This cap closes the grease room of a robot's wrist reducer and holds the bearing of its fast input shaft. z is the distance from the wrist centre along that shaft.

- Seat: the reducer's fixed ring at z 66, twelve M4 screws on a 75 circle; the surrounding part offers an 85 mm register bore up to z 70; liquid sealant goes into the joint
- Bearing: 10 × 22 × 6, from z 68 to 74; it locates the shaft both ways against 143 N
- Beyond it a shaft seal, 13 × 22 × 4
- The reducer's rotor, 60 across, turns up to z 65.2, and its 14 mm hub to z 68
- A belt pulley, 42 across, starts at z 81; its 15 mm hub at z 80
- Two M10 × 1 plugs, to fill and to vent grease
- It runs warm, and the bearing's outer ring must stay tight
- 300 a year

The outer ring has to stay tight when warm, so the cap is steel like the bearing: C45, turned from bar. Register and bearing seat are cut in one chucking, which keeps the shaft central to the reducer.

A single bore, 21.994 mm, takes both bearing and seal. By itself it does not hold every ring tight: a 22 mm ring of normal class may be 0.009 mm under size, and then has 0.003 mm of play. The ring must therefore be set in with bearing retaining compound. At its inner end a lip 1 mm thick holds the ring against thrust towards the reducer. A circlip in a 23 mm groove, right behind the bearing, holds it the other way. The seal follows.

The disc is 9 mm thick, and its rim enters the register bore by 4 mm. A recess 63 mm across and 1 mm deep keeps it off the turning rotor. The circlip's groove and the seal need more length, so a 30 mm boss rises to z 80 and stops 1 mm short of the pulley. The two plug holes stand opposite each other on a 51 mm circle, between boss and screws.

CAD program (FreeCAD, mm):

```python
"""Input cap."""

import math
import FreeCAD as App
import Part
from FreeCAD import Vector

SMALL_PRESS = 0.006  # the bearing's seat is bored so much under the size of its outer ring
CLEAR = {3: 3.4, 4: 4.5, 5: 5.5, 6: 6.6, 8: 9, 10: 11, 12: 13.5, 16: 18}


def polar(r, angle):
    return r * math.cos(math.radians(angle)), r * math.sin(math.radians(angle))


def ring(z, pcd, count, start=0):
    """Places evenly round a bolt circle."""
    return [Vector(*polar(pcd / 2, start + 360 * k / count), z) for k in range(count)]


J5_SET = dict(ring=85, thick=10, pcd=75, count=12, hub_z=12)
INPUT_BEARING = (10, 22, 6)
SPLINE_Y = 56  # the J5 circular spline's seat, from the middle
SPIGOT_PLAY, BREAK = 0.04, 0.5  # off the shaft of a pilot; broken edges
CAP_Z, CAP_THICK, CAP_BOSS, CAP_RECESS, CAP_LIP = SPLINE_Y + J5_SET["thick"], 9, 30, 63, 1
CAP_HOLES = ring(CAP_Z + CAP_THICK, J5_SET["pcd"], J5_SET["count"], 15)
J5_FILL = ring(CAP_Z + CAP_THICK, 51, 2, 90)  # inlet and outlet of the strain wave's grease
INPUT_BEARING_Z = SPLINE_Y + J5_SET["hub_z"]
INPUT_SEAL, SEAL_SLEEVE_Z = (13, 22, 4), INPUT_BEARING_Z + INPUT_BEARING[2]  # it runs on a hardened sleeve
INPUT_CIRCLIP = dict(groove=23, width=1.1, z=SEAL_SLEEVE_Z)  # DIN 472, 22
INPUT_SEAL_Z = SEAL_SLEEVE_Z + INPUT_CIRCLIP["width"] + 0.5 + INPUT_SEAL[2]


def bore(d, depth, place):
    """A flat-bottomed hole or seat, down from its place."""
    return Part.makeCylinder(d / 2, depth, place, Vector(0, 0, -1))


def half_section(points):
    """A face in the XZ plane from (radius, z) points."""
    corners = [Vector(r, 0, z) for r, z in points]
    return Part.Face(Part.makePolygon(corners + corners[:1]))


def broken(points, *corners_, by=BREAK):
    """A turned profile with the named corners chamfered."""
    out = []
    for k, p in enumerate(points):
        if k in corners_:
            for q in (points[k - 1], points[(k + 1) % len(points)]):
                w = (Vector(*q, 0) - Vector(*p, 0)).normalize() * by
                out.append((round(p[0] + w.x, 3), round(p[1] + w.y, 3)))
        else:
            out.append(p)
    return out


def cap_profile():
    seat, rim = (INPUT_BEARING[1] - SMALL_PRESS) / 2, (J5_SET["ring"] - SPIGOT_PLAY) / 2
    top, end = CAP_Z + CAP_THICK, INPUT_SEAL_Z + 0.4
    lip, floor = seat - 1.5, INPUT_BEARING_Z - CAP_LIP
    return broken([(lip, floor), (CAP_RECESS / 2, floor), (CAP_RECESS / 2, CAP_Z), (rim, CAP_Z), (rim, top), (CAP_BOSS / 2, top), (CAP_BOSS / 2, end), (seat, end), (seat, INPUT_BEARING_Z),
                   (lip, INPUT_BEARING_Z)], 3, 4, 6, 7)


cap = half_section(cap_profile()).revolve(Vector(0, 0, 0), Vector(0, 0, 1), 360)
cap = cap.cut(Part.makeCylinder(INPUT_CIRCLIP["groove"] / 2, INPUT_CIRCLIP["width"], Vector(0, 0, INPUT_CIRCLIP["z"])))
holes = [bore(CLEAR[4], CAP_THICK, place) for place in CAP_HOLES]
holes += [bore(10, CAP_THICK, place) for place in J5_FILL]
cap = cap.cut(holes)

result = cap
Part.show(result)
```
